- Carries the encoder's magnet on the rear end of a servo motor's shaft.
- Datum: the shaft's end shoulder, 14.4 mm across, rearward positive.
- From it stands a spigot 9.97 mm across and 3.5 long, with an M3 thread down its centre, 7 mm deep, its mouth countersunk at 90° to 4.5 mm across.
- Magnet: disc 10 mm across and 2.5 thick, magnetised across. Its outer face must lie at 12 mm; the sensor follows 1.2 mm further on.
- A brake with a magnet coil ends 0.5 mm before the shoulder. Its field must not be led to the sensor.
- Between 5.5 and 9.5 mm the part turns in a 15 mm hole.
- 3000 rpm, about 100 °C, negligible torque.
- 8,000 a year.

Steel here would lead the brake's field straight to the sensor and draw flux from the magnet. The tip is therefore 6061 aluminium, turned from bar, with the magnet's side finished in a collet.

It is 14 mm across, which leaves 0.5 mm a side in the hole and about 2 mm of wall round both magnet and spigot. A 10 mm socket fits the spigot with 0.03 mm of play and centres the tip. It is 4 mm deep, half a millimetre more than the spigot, so the tip seats on the shoulder.

One M3 screw holds it, on a 2 mm web. The screw is of A2 stainless steel, since a plain steel one would lead the field to within 0.5 mm of the magnet. Its head sinks into a 6 mm counterbore under the magnet, so nothing stands between magnet and sensor. An M3 × 8 reaches 5.5 mm into the shaft's hole; the countersink takes 0.75 mm of that and leaves 4.75 mm of thread.

The magnet is bonded into a 10.1 mm seat, 2.5 mm deep, flush with the end at 12 mm. The price is that the screw can't be reached again without breaking the magnet out.

The model, in CadQuery:

```python
"""Encoder tip. z runs rearward along the shaft; the shaft's end shoulder, the brief's datum, lies at z = 172.5."""

import cadquery as cq

LEAD_IN = 0.5
CLEAR = {3: 3.4, 4: 4.5, 5: 5.5}
TIP_D = 14
TIP_END = 184.5
TIP_SCREW_SEAT = 178.5
TIP_COUNTERBORE = 6
SENSOR_MAGNET = (10, 2.5)
TIP_Z = 172.5
TIP_SPIGOT = (10, 3.5)
SHAFT_END = TIP_Z + TIP_SPIGOT[1]


def half_section(contour):
    """The closed half section through these (diameter, z), to revolve about z."""
    return cq.Workplane("XZ").polyline([(d / 2, z) for d, z in contour]).close()


TIP_OUTSIDE = [(TIP_D - 2 * LEAD_IN, TIP_END), (TIP_D, TIP_END - LEAD_IN), (TIP_D, TIP_Z)]
TIP_MAGNET_SEAT = [(SENSOR_MAGNET[0] + 0.7, TIP_END), (SENSOR_MAGNET[0] + 0.1, TIP_END - 0.3), (SENSOR_MAGNET[0] + 0.1, TIP_END - SENSOR_MAGNET[1]),
                   (TIP_COUNTERBORE, TIP_END - SENSOR_MAGNET[1])]
TIP_SOCKET = [(TIP_SPIGOT[0] + 0.6, TIP_Z), (TIP_SPIGOT[0], TIP_Z + 0.3), (TIP_SPIGOT[0], SHAFT_END + 0.5), (CLEAR[3], SHAFT_END + 0.5)]

tip = half_section(
    TIP_OUTSIDE + TIP_SOCKET + [(CLEAR[3], TIP_SCREW_SEAT), (TIP_COUNTERBORE, TIP_SCREW_SEAT)] + TIP_MAGNET_SEAT[::-1]
).revolve(360, (0, 0, 0), (0, 1, 0))

result = tip
```
